A drone's rotor guard is bolted across the end of an aluminium arm, but a thin plastic fairing lies between them. This part carries the clamping force past the plastic.
- From the arm's side face outward: fairing wall from 0 to 2 mm, with an 8.2 mm hole; then the guard's aluminium rail, whose inner face is at 18.1 - 10 = 8.1 mm.
- An M4 bolt runs through rail, fairing and arm. The next bolt is 20 mm away.
- The guard slides on lengthwise past this part, so nothing may catch, and the part must not drop out while the guard is off.
- A knock of 50 N on the guard ends up in two such bolts.
- Rain and sun.
- 160 a year.

Nylon creeps under a bolt, so the load path must be metal throughout: rail, bush, arm. That calls for a small turned piece, made here in 6061 and anodised against weather.

It is 8 mm long in a space of 8.1, so the guard slides past with 0.1 mm and the bolt closes the gap. An 8 mm neck fits the fairing's hole with room for adhesive. It is 2.3 mm long against a 2 mm wall, so it touches the arm before the flange can pinch the plastic. A printed nylon wall can come out 0.2 mm too thick: a neck of 2.1 mm would then end 0.1 mm short of the arm, with the flange on plastic, while this one still has 0.1 mm to spare. Adhesive fills the gap under the flange, 0.3 mm at nominal sizes.

The 12 mm flange gives the bond an area on the fairing's outside, and leaves 8 mm to the next one. The bore is 4.3 mm for the M4 bolt. Chamfers of 0.3 mm on the outer edges help the neck into its hole and the rail over the flange.

The part in CadQuery (millimetres):

```python
"""Guard bush. Bonded into the fairing; it passes through, so that the guard bolt clamps only metal."""

import cadquery as cq

WALL = 2
BUSH_EDGE = 0.3
BUSH_BORE = 4.3
GUARD_NECK, GUARD_FLANGE, GUARD_BUSH_L = (8, WALL + 0.3), 12, 8  # the neck outreaches a wall printed 0.2 too thick


def collar(neck_d, neck, flange_d, length, bore):
    """A bush with its flange uppermost."""
    return (
        cq.Workplane("XY")
        .circle(neck_d / 2)
        .extrude(neck)
        .faces("<Z")
        .chamfer(BUSH_EDGE)
        .union(
            cq.Workplane("XY", origin=(0, 0, neck))
            .circle(flange_d / 2)
            .extrude(length - neck)
            .faces(">Z")
            .chamfer(BUSH_EDGE)
        )
        .cut(cq.Workplane("XY").circle(bore / 2).extrude(length))
    )


result = collar(*GUARD_NECK, GUARD_FLANGE, GUARD_BUSH_L, BUSH_BORE)
```
